Operators in glove-box gloves fill, vent and close the oil tank of a hand press through an M10 x 0.75 thread in its stainless steel cover, which is 3 mm thick, and this part is the closure. Slackened by one turn it must let gas into the tank while the press is pumped, and tightened by hand it must keep the oil in when the press is carried, sealing with a bought O-ring of 10 mm bore and 2 mm cord on the cover's flat top round the thread. The nearest column's surface is 31 mm from the thread's axis, 30 mm are free under the cover, electrolyte splashes and ethanol reach the outside, and we build 300 presses a year.

One turn has to change it from tight to vented. The O-ring lies in a recess under the head, 15 mm across and 1.6 mm deep, so it is squeezed 0.4 mm when the head's rim meets the cover. That metal contact also keeps a strong hand from crushing the ring. One turn lifts the head 0.75 mm, and the ring comes free.

Gas then needs a way past the thread. A flat along the whole 6 mm shank, 4 mm from the axis, cuts deeper than the thread's root and its run-out groove, so the passage is open from end to end. The shank reaches 3 mm below the cover, so the thread still holds when slackened.

The head is 18.5 mm across and 12 mm high, with a diamond knurl for gloved fingers. I turn it from brass, which knurls cleanly and doesn't seize in a stainless thread, and chrome it against the electrolyte.

The part in CadQuery (millimetres):

```python
"""Filler screw."""

from math import pi
import cadquery as cq

SLIP = 0.05
FINE_EDGE = 0.3
FILLER_PITCH = 0.75
RUN_OUT = {0.75: 1, 1: 1.5, 1.5: 2.5, 2: 4}  # by pitch: length of the groove in which a thread ends
UNDER_ROOT = {0.75: 0.6, 1: 0.8, 1.5: 1.15, 2: 1.5}  # by pitch: depth of that groove, and the chamfer at the tip
PORT_M = 10
FILLER_D = 18.5
FILLER_H = 12
FILLER_SHANK = 6
FILLER_KNURL_FROM = 1
FILLER_KNURL_TO = 9.5
FILLER_CROWN_D = 17.8
FILLER_DIMPLE_D = 4
KNURL_TEETH = 32
KNURL_ROWS = 7
KNURL_FOOT = 0.95  # share of a diamond's pitch
KNURL_CREST = 0.3
KNURL_STEP = (FILLER_KNURL_TO - FILLER_KNURL_FROM) / (KNURL_ROWS - 1)
KNURL_DEPTH = (FILLER_D - FILLER_CROWN_D) / 2
FILLER_GROOVE_D = 15
FILLER_GROOVE_DEPTH = 1.6
VENT_FLAT = 4  # from the axis


def half_section(*corners):
    """The sketch of a turned shape, from corners (diameter, z)."""
    return cq.Workplane("XZ").polyline([(d / 2, z) for d, z in corners]).close()


def knurl_tooth():
    """One diamond of the filler's knurl, standing along +X."""
    width, height = pi * FILLER_CROWN_D / KNURL_TEETH, 2 * KNURL_STEP

    def diamond(size):
        w, h = size * width / 2, size * height / 2
        return [(w, 0), (0, h), (-w, 0), (0, -h)]

    foot = FILLER_CROWN_D / 2 - SLIP
    return (
        cq.Workplane("YZ", origin=(foot, 0, 0))
        .polyline(diamond(KNURL_FOOT))
        .close()
        .workplane(offset=FILLER_D / 2 - foot)
        .polyline(diamond(KNURL_CREST))
        .close()
        .loft(ruled=True)
    )


tooth = knurl_tooth()
half_space = cq.Workplane("XY").box(2 * FILLER_D, 2 * FILLER_D, FILLER_H, centered=(True, True, False))
upper_half = tooth.intersect(half_space)
lower_half = tooth.intersect(half_space.translate((0, 0, -FILLER_H)))

under_root = UNDER_ROOT[FILLER_PITCH]
run_out = RUN_OUT[FILLER_PITCH]
crown_chamfer = FILLER_KNURL_FROM - KNURL_DEPTH
filler = half_section(
    (0, -FILLER_SHANK),
    (PORT_M - 2 * under_root, -FILLER_SHANK),
    (PORT_M, -FILLER_SHANK + under_root),
    (PORT_M, -run_out),
    (PORT_M - 2 * under_root, -run_out),
    (PORT_M - 2 * under_root, 0),
    (PORT_M, 0),
    (PORT_M, FILLER_GROOVE_DEPTH),
    (FILLER_GROOVE_D, FILLER_GROOVE_DEPTH),
    (FILLER_GROOVE_D, 0),
    (FILLER_CROWN_D - 2 * crown_chamfer, 0),
    (FILLER_CROWN_D, crown_chamfer),
    (FILLER_CROWN_D, FILLER_H - FINE_EDGE),
    (FILLER_CROWN_D - 2 * FINE_EDGE, FILLER_H),
    (FILLER_DIMPLE_D, FILLER_H),
    (0, FILLER_H - FILLER_DIMPLE_D / 2),
).revolve(360, (0, 0, 0), (0, 1, 0))

# The flat vents the tank once the screw is slackened
filler = filler.cut(
    cq.Workplane("XY")
    .box(PORT_M, PORT_M, FILLER_SHANK, centered=(True, False, False))
    .translate((0, VENT_FLAT, -FILLER_SHANK))
)

rows = [upper_half, *[tooth] * (KNURL_ROWS - 2), lower_half]
knurl = [
    shape.val().moved(
        cq.Location(
            cq.Vector(0, 0, FILLER_KNURL_FROM + row * KNURL_STEP),
            cq.Vector(0, 0, 1),
            (row + 2 * i) * 180 / KNURL_TEETH,
        )
    )
    for row, shape in enumerate(rows)
    for i in range(KNURL_TEETH)
]
filler = filler.union(cq.Workplane("XY").newObject(knurl))

result = filler
```
